We need the sealing pad of a suction lifter for glass and tiles, 100,000 a year. A rigid ring, 101 mm inside and 107 mm outside, presses it onto the panel. Then a stem pulls its middle up by 4.7 mm, and the air beneath must expand without leaking in, at up to 85 kPa of vacuum.

The pull arrives through a steel plate, 56 mm across and 2.5 mm thick, with six 6 mm holes on a 19 mm radius. The 8 mm square stem is already riveted into it; the rivet's head is 9 mm across and stands 1.2 mm below. A spring, 19 mm outside, stands on the plate round the stem and needs a firm seat. At rest the hub above hangs 5.5 mm over the plane of the ring. The user must be able to peel an edge with a finger. Panels are clean and dry, at 0 to 40 °C, and the smallest is 150 mm square.

Any hole through the working face would be a leak, so that face stays unbroken and the plate is buried. I use natural rubber, which stretches well and bonds in the mould to steel coated with a bonding agent, compression moulded round the riveted plate and stem. Without that coat, air from above could creep under the plate and push the lower layer back down.

The pad is 7 mm thick: 3 mm under the plate, 1.8 mm under the rivet's head and 1.5 mm on top. Raised by 4.7 mm, it still clears the hub by 0.8 mm. Rubber flows through the plate's six holes and ties both layers together. Between plate and ring, 22.5 mm of plain rubber are free to bend.

At 118 mm across, the pad stands 5.5 mm beyond the ring, enough for a fingertip, and bevels down to a 4 mm edge. A 22 mm well bares the plate, so the spring stands on steel. Six 5 mm holes round it are left by the mould's pins, which locate the plate. A shallow label panel is sunk into the bevel.

The model, in FreeCAD:

```python
"""Pad, with its working face at Z = 0; the ring bears on it at Z = PAD_T."""

import math

import FreeCAD as App
import Part
from FreeCAD import Vector

EDGE_R = 1
PAD_D, PAD_T, PAD_EDGE = 118, 7, 4
PANEL_W, PANEL_DEPTH, PANEL_AT, PANEL_SPAN = 3.5, 0.3, -131, 30  # blank label panel on the bevel
WELL_D = 22  # bares the plate as the spring's seat
LOCATORS, LOCATOR_D, LOCATOR_R = 6, 5, 23  # left by the mould's pins
PLATE_D, PLATE_T, PLATE_Z = 56, 2.5, 3  # buried in the pad
KEY_D, KEY_R = 6, 19  # holes that the rubber keys through
PLATE_TOP = PLATE_Z + PLATE_T
RIM_D = 107
RIVET_D, RIVET_H = 9, 1.2  # riveted under the plate

ORIGIN = Vector(0, 0, 0)
X_AXIS, Y_AXIS, Z_AXIS = Vector(1, 0, 0), Vector(0, 1, 0), Vector(0, 0, 1)


def pad_insert():
    """Plate and rivet head, with the play round the tail filled."""
    plate = Part.makeCylinder(PLATE_D / 2, PLATE_T, Vector(0, 0, PLATE_Z))
    key = Part.makeCylinder(KEY_D / 2, PLATE_T, Vector(KEY_R, 0, PLATE_Z))
    keys = [key.rotated(ORIGIN, Z_AXIS, (i + 0.5) * 360 / LOCATORS) for i in range(LOCATORS)]
    rivet = Part.makeCylinder(RIVET_D / 2, RIVET_H, Vector(0, 0, PLATE_Z - RIVET_H))
    return plate.cut(keys).fuse(rivet)


pad_section = Part.makePolygon([
    Vector(0, 0, 0),
    Vector(PAD_D / 2, 0, 0),
    Vector(PAD_D / 2, 0, PAD_EDGE),
    Vector(RIM_D / 2, 0, PAD_T),
    Vector(0, 0, PAD_T),
    Vector(0, 0, 0),
])
pad = Part.Face(pad_section).revolve(ORIGIN, Z_AXIS, 360)
bevel_edge = min(
    pad.Edges, key=lambda edge: edge.CenterOfMass.distanceToPoint(Vector(0, 0, PAD_EDGE))
)
pad = pad.makeFillet(EDGE_R / 2, [bevel_edge])

panel_section = Part.makePolygon([
    Vector(-PANEL_W / 2, 0, -PANEL_DEPTH),
    Vector(PANEL_W / 2, 0, -PANEL_DEPTH),
    Vector(PANEL_W / 2, 0, PANEL_DEPTH),
    Vector(-PANEL_W / 2, 0, PANEL_DEPTH),
    Vector(-PANEL_W / 2, 0, -PANEL_DEPTH),
])
bevel_angle = math.degrees(math.atan2(PAD_T - PAD_EDGE, (PAD_D - RIM_D) / 2))
panel_face = Part.Face(panel_section).rotated(ORIGIN, Y_AXIS, bevel_angle)
panel_face = panel_face.translated(Vector((PAD_D + RIM_D) / 4, 0, (PAD_T + PAD_EDGE) / 2))
panel = panel_face.revolve(ORIGIN, Z_AXIS, PANEL_SPAN).rotated(ORIGIN, Z_AXIS, PANEL_AT)

locator = Part.makeCylinder(LOCATOR_D / 2, PAD_T, Vector(LOCATOR_R, 0, PLATE_TOP))
well = [Part.makeCylinder(WELL_D / 2, PAD_T, Vector(0, 0, PLATE_TOP))]
well += [locator.rotated(ORIGIN, Z_AXIS, i * 360 / LOCATORS) for i in range(LOCATORS)]

result = pad.cut(panel).cut(well).cut(pad_insert())
Part.show(result)
```
